The lower jaw of a toy lizard head comes in two halves, pushed on from the sides by a child and joined at the chin; this is the left half, 200,000 a year. Datum is the hinge axis on the head's middle plane. The head offers a slit 3 mm peg from 13.0 to 16.4 mm out, whose prongs press outward as a brake. Below it a stop key stands 1.9 mm out from the 13.0 mm face, between 2.9 and 4.15 mm radius, from 43° ahead of straight down to 7° behind. The jaw opens 20° from shut. Shut, it lies under the skull's rim, which is 5.7 mm above the hinge at 12 mm ahead, 1.2 below at 19 and 1.2 above at 29, where it ends; a fang reaches 2.7 mm below at 21 mm ahead. The right half has a 3 mm socket, 3 mm deep, at its chin, 28.2 mm ahead and 2.85 mm down. The head is thrown off and falls in play.

Split on the middle plane, each half slides straight on to its hinge peg, and the chin joint then keeps both from spreading. The half is ABS, injection moulded and drawn sideways.

At the hinge is a disc 11.3 mm across, with a 3 mm socket 3.5 mm deep in a 5.4 mm boss. The slit peg presses on this bore and brakes the jaw. Two stop blocks beside the boss leave a gap of 70°. The key takes 50° of it, and the jaw moves through the other 20°.

The chin has a 3 mm peg that stands 2.8 mm out, with three crush ribs for the other half's socket.

The wall is 1.9 mm at the front and grows to 2.8 mm towards the cheek, where a window weakens it. A recess round the window takes it back to 1.8 mm there, and a raised plate outside adds 0.25 mm, which leaves 2.05 mm. The upper edge stays under the skull's rim, and dips to 2.8 mm below the hinge to clear the fang.

CAD program (build123d, mm):

```python
"""Left jaw."""

import math
from functools import cache
from build123d import *

DRAFT = 1.5
PIN_DRAFT = 0.7
PEG_D = 3.0  # the pegs and sockets of hinge and chin
RIB, RIB_D = 0.12, 0.6  # crush ribs hold what stays put: 0.24 tight, against 0.1 of moulding scatter
LEAD_IN = 0.3
HEAD_TILT = 18
JAW_X = 13.0
JAW_PEG_END = 16.4
KEY_HALF = 25
JAW_OPEN = 20
JAW_PLAN = [(0, -31.4), (4.9, -30.7), (6.9, -28.4), (10.2, -26.7), (12.6, -23.7), (14.4, -19), (15.4, -12.5), (15.8, 1)]
JAW_LEAN, JAW_WALL, CHEEK_WALL = 0.14, 1.8, 2.8
JAW_SIDE = [(-34, -0.1), (-23.8, -0.2), (-22.4, -2.3), (-20.4, -2.8), (-17.3, -1.2), (-14.7, 1.7), (-13.1, 1.6), (-11.1, -0.2), (-2, 0), (-2, -5.6), (-11, -6.7), (-12.9, -8.2), (-18.6, -8.1),
            (-19.1, -8.7), (-20.1, -8.7), (-20.7, -8.1), (-21.3, -8.7), (-22.3, -8.7), (-22.9, -8), (-23.7, -7.9), (-24.8, -8.7), (-28.4, -7.2), (-34, -6.9)]
JAW_PLATE = [(-25.6, -0.6), (-24, -0.6), (-22.6, -2.7), (-20.3, -3.2), (-17, -1.9), (-13.9, -3.6), (-11.5, -5), (-3, -4), (-3, -5.3), (-11.2, -6.3), (-13.1, -7.8), (-23.7, -7.5), (-24.8, -8.2), (-28, -6.4)]
JAW_BOSS = [(-25.1, -1.6), (-23.9, -1.5), (-22.8, -3.2), (-23.6, -7), (-24.9, -7.8), (-26.8, -6.6), (-26.7, -5.4), (-25.8, -3.6)]
JAW_TOOTH = [(-17, -1.1), (-14.6, 1.3), (-13.2, 1.2), (-11.4, -0.6), (-14, -3)]
JAW_WINDOW = [(-18, -3.2), (-20.6, -5.9), (-16.6, -6.3), (-14.3, -5.1), (-15.6, -3.7)]
JAW_RELIEF = [(-18.2, -3), (-21.2, -6.1), (-16.5, -6.5), (-11.4, -5), (-12.6, -3.2)]
JAW_POCKET = [(-7.6, -2.4), (-4.6, -2.2), (-4.4, -3.5), (-7.3, -3.7)]
JAW_NOTCH = [(-1, -5.6), (2.8, -5.9), (4.2, -7.2), (4.2, -9), (-1, -9)]  # x, z
JAW_DISC_D, JAW_DISC_X = 11.3, 17.9
DISC_NOTCH = [(-1.4, 0.6), (4.6, -4), (1, -6), (-0.6, -6)]
CHIN_PEG = (-28.2, -2.85)


def side(x=0.0):
    """Sketch plane for (y, z) outlines; heights run along x."""
    return Plane.YZ.offset(x)


def front(y=0.0):
    """Sketch plane for (x, z) outlines; heights run forward, along -y."""
    return Plane.XZ.offset(-y)


def both_sides(half):
    """A whole outline from its half with u >= 0."""
    return [*half, *((-u, *rest) for u, *rest in reversed(half) if u)]


def inset(outline, by):
    """The outline, anticlockwise, with each side moved inward."""
    if sum(a[0] * b[1] - b[0] * a[1] for a, b in zip(outline, [*outline[1:], outline[0]])) < 0:
        outline = outline[::-1]
    corners = [Vector(*p[:2]) for p in outline]
    inward = [Vector(0, 0, 1).cross(b - a).normalized() for a, b in zip(corners, [*corners[1:], corners[0]])]
    moved = [p + (inward[k - 1] + inward[k]) * (by / (1 + inward[k - 1].dot(inward[k]))) for k, p in enumerate(corners)]
    return [(p.X, p.Y, *q[2:]) for p, q in zip(moved, outline)]


def drafted_rims(outline, shrink, corner):
    """Root and tip of a drafted outline, with concentric round corners. A point's third number is its own radius."""
    around = zip([outline[-1], *outline], outline, [*outline[1:], outline[0]])
    outline = [b for a, b, c in around if abs((b[0] - a[0]) * (c[1] - b[1]) - (b[1] - a[1]) * (c[0] - b[0])) > 1e-6]
    levels = [[Vector(*p[:2]) for p in inset(outline, by)] for by in (0, shrink)]
    wanted = [p[2] if len(p) > 2 else corner for p in inset(outline, 0)]
    count, root = len(wanted), levels[0]
    ways = [(root[(k + 1) % count] - root[k]).normalized() for k in range(count)]
    turns = [math.atan2(ways[k - 1].cross(ways[k]).Z, ways[k - 1].dot(ways[k])) for k in range(count)]
    reach = [abs(math.tan(t / 2)) for t in turns]
    rims = []
    for by, points in zip((0, shrink), levels):
        arcs = []
        for k, p in enumerate(points):
            radius = wanted[k] + (shrink - by if turns[k] > 0 else by)
            start, end = p - ways[k - 1] * (radius * reach[k]), p + ways[k] * (radius * reach[k])
            arcs.append((start, ways[k - 1], end))
        edges = []
        for k, (start, way, end) in enumerate(arcs):
            edges += [Edge.make_tangent_arc(start, way, end), Edge.make_line(end, arcs[(k + 1) % count][0])]
        rims.append(Wire(edges))
    return rims


def pad(plane, outline, root, tip, corner=0.5, edge=0.0, draft=DRAFT):
    """A drafted extrusion that narrows from the height root to the height tip, where its edge is rounded."""
    rims = drafted_rims(outline, abs(tip - root) * math.tan(math.radians(draft)), corner)
    solid = Solid.make_loft([Pos(Z=height) * rim for height, rim in zip((root, tip), rims)], ruled=True)
    if edge:
        solid = solid.fillet(edge, solid.faces().sort_by(Axis.Z)[-1 if tip > root else 0].edges())
    return solid.transform_shape(plane.reverse_transform)


def prism(plane, outline, start, end):
    """A straight extrusion with sharp corners."""
    with BuildPart() as part:
        with BuildSketch(plane.offset(start)) as sketch:
            Polygon(*(p[:2] for p in inset(outline, 0)), align=None)
        extrude(sketch.sketch, end - start, dir=plane.z_dir)
    return part.part


def turned(plane, at, profile):
    """A round body about the plane's normal, from (radius, height) points; a third number rounds that corner."""
    with BuildPart() as part:
        with BuildSketch(Plane.XZ) as sketch:
            Polygon(*inset([(0, profile[0][1]), *(p[:2] for p in profile), (0, profile[-1][1])], 0), align=None)
            for r, h, radius in (p for p in profile if len(p) > 2):
                fillet(sketch.vertices().sort_by_distance((r, h))[0], radius)
        revolve(sketch.sketch, Axis.Z)
    return part.part.transform_shape(Plane(plane.location * Pos(*at)).reverse_transform)


def post(plane, at, d, root, tip, draft=PIN_DRAFT):
    """A round boss or core pin, d across at its root."""
    return turned(plane, at, [(d / 2, root), (d / 2 - abs(tip - root) * math.tan(math.radians(draft)), tip)])


def socket(plane, at, d, mouth, floor):
    """The room for a peg, with a lead-in at its mouth."""
    step = math.copysign(LEAD_IN, floor - mouth)
    return turned(plane, at, [(d / 2 + LEAD_IN, mouth), (d / 2, mouth + step), (d / 2, floor)])


def bead(start, end, d):
    """A half-buried rib with round ends."""
    start, end = Vector(start), Vector(end)
    length = (end - start).length
    with BuildPart() as part:
        with BuildSketch(Plane.XZ) as sketch:
            with Locations((0, length / 2)):
                SlotCenterToCenter(length, d, rotation=90)
            split(sketch.sketch, Plane.YZ)
        revolve(sketch.sketch, Axis.Z)
    return part.part.transform_shape(Plane(start, z_dir=end - start).reverse_transform)


def ribs(plane, at, d, root, tip, angles, high=RIB):
    """Crush ribs on a peg or, with a negative height, in a socket. Their round ends lead in."""
    radius, end = d / 2 + high - math.copysign(RIB_D / 2, high), tip - math.copysign(LEAD_IN + RIB_D / 2, tip - root)
    spots = [Vector(at) + Vector(radius, 0).rotate(Axis.Z, a) for a in angles]
    return [bead(*(plane.from_local_coords((p.X, p.Y, height)) for height in (root, end)), RIB_D) for p in spots]


def ribbed_peg(plane, at, d, root, tip):
    """A peg for a round socket. Three ribs crush, and its flats stay clear, so that scatter doesn't crack the boss."""
    core = pad(plane, hexagon(at, d * math.cos(math.radians(30))), root, tip, 0.25, 0.2, 0)
    return core.fuse(*ribs(plane, at, d, root, tip, (90, 210, 330)))


def hexagon(at, flats):
    """A hexagonal outline, with corners at its top and bottom."""
    radius = flats / math.sqrt(3)
    return [(at[0] + radius * math.sin(math.radians(a)), at[1] + radius * math.cos(math.radians(a))) for a in range(0, 360, 60)]


def sector(plane, at, radius, angles, start, end):
    """A slice of a cylinder: one of the jaw's stop blocks."""
    first, last = angles
    tips = [Vector(radius, 0).rotate(Axis.Z, a) for a in (first, (first + last) / 2, last)]
    rim = Wire([Edge.make_line((0, 0), tips[0]), Edge.make_three_point_arc(*tips), Edge.make_line(tips[2], (0, 0))])
    solid = Solid.extrude(Pos(*at, start) * Face(rim), (0, 0, end - start))
    return solid.transform_shape(plane.reverse_transform)


@cache
def jaw_prism(by=0.0):
    """All that lies inside the jaw's faceted outside, moved inward by so much."""
    plan = inset(both_sides([*JAW_PLAN, (JAW_PLAN[-1][0], 12)]), by)
    floor = Pos(0, -JAW_LEAN * 11.4, -12) * Face(drafted_rims(plan, 0, 1)[0])
    return Solid.extrude(floor, (0, JAW_LEAN * 20, 20))


def jaw_room():
    """The room inside the jaw. The wall grows from the chin to the cheeks, and a recess thins it again round the window."""
    behind_window = pad(side(), JAW_RELIEF, 8, 17, 0.4, draft=1) & jaw_prism(JAW_WALL)
    return Pos(JAW_WALL - CHEEK_WALL) * jaw_prism(JAW_WALL) + [behind_window, post(side(), (0, 0), JAW_DISC_D + 1, JAW_X - 3, JAW_X, 0)]


@cache
def jaw_half():
    wall, r = side(), JAW_DISC_D / 2
    with BuildPart() as jaw:
        add(pad(wall, JAW_SIDE, 0, 17, 0.25, draft=0.6) & jaw_prism())
        outer = [f for f in jaw.faces() if jaw_prism().shell().distance_to(f.position_at(0.5, 0.5)) < 0.001]
        fillet([e for e in jaw.edges() if e.center().X > 0.1 and sum(e in f.edges() for f in outer) == 1], 0.2)
        add(pad(wall, JAW_PLATE, 8, 17, 0.3, draft=1) & jaw_prism(-0.25))
        add(pad(wall, JAW_BOSS, 8, 17, 0.4, draft=1) & jaw_prism(-0.45))
        add(pad(wall, JAW_TOOTH, 14.2, 16.4, 0.3, 0.2, 8))
        add(jaw_room(), mode=Mode.SUBTRACT)
        add(turned(wall, (0, 0), [(r, JAW_X), (r - 0.1, JAW_DISC_X - 2.1, 0.6), (4, JAW_DISC_X, 0.3)]))
        add(turned(wall, (0, 0), [(r - 1.2, JAW_X), (r - 1.3, JAW_DISC_X - 2.6), (3.5, JAW_DISC_X - 1.4)]), mode=Mode.SUBTRACT)
        add(post(wall, (0, 0), 5.4, JAW_DISC_X - 1, JAW_X))
        shut, wide = 270 - HEAD_TILT + KEY_HALF, 270 - HEAD_TILT - KEY_HALF - JAW_OPEN
        add([sector(wall, (0, 0), r - 0.7, angles, JAW_X, JAW_DISC_X - 1.3) for angles in ((shut, shut + 25), (wide - 25, wide))])  # the jaw's stops
        add(socket(wall, (0, 0), PEG_D, JAW_X, JAW_PEG_END + 0.1), mode=Mode.SUBTRACT)
        add(prism(wall, DISC_NOTCH, JAW_DISC_X - 0.5, JAW_DISC_X + 1), mode=Mode.SUBTRACT)
        add(pad(wall, JAW_WINDOW, 17, 10, 0.3, draft=1), mode=Mode.SUBTRACT)
        add(pad(wall, JAW_POCKET, 16, 15.1, 0.2, draft=10), mode=Mode.SUBTRACT)
        add(prism(front(), JAW_NOTCH, 26, 35), mode=Mode.SUBTRACT)
        add(post(wall, CHIN_PEG, PEG_D + 2.2, 10, 0) & jaw_prism(0.5))
        add(prism(Plane.XY, [(-0.3, -30.3), (0.4, -32), (-0.3, -32)], -9, 1).transform_geometry(Matrix([[1, 0, 0, 0], [0, 1, JAW_LEAN, 0], [0, 0, 1, 0]])), mode=Mode.SUBTRACT)
    return jaw.part


with BuildPart() as jaw:
    add(jaw_half())
    add(ribbed_peg(side(), CHIN_PEG, PEG_D, 0.3, -2.8))

result = jaw.part
```
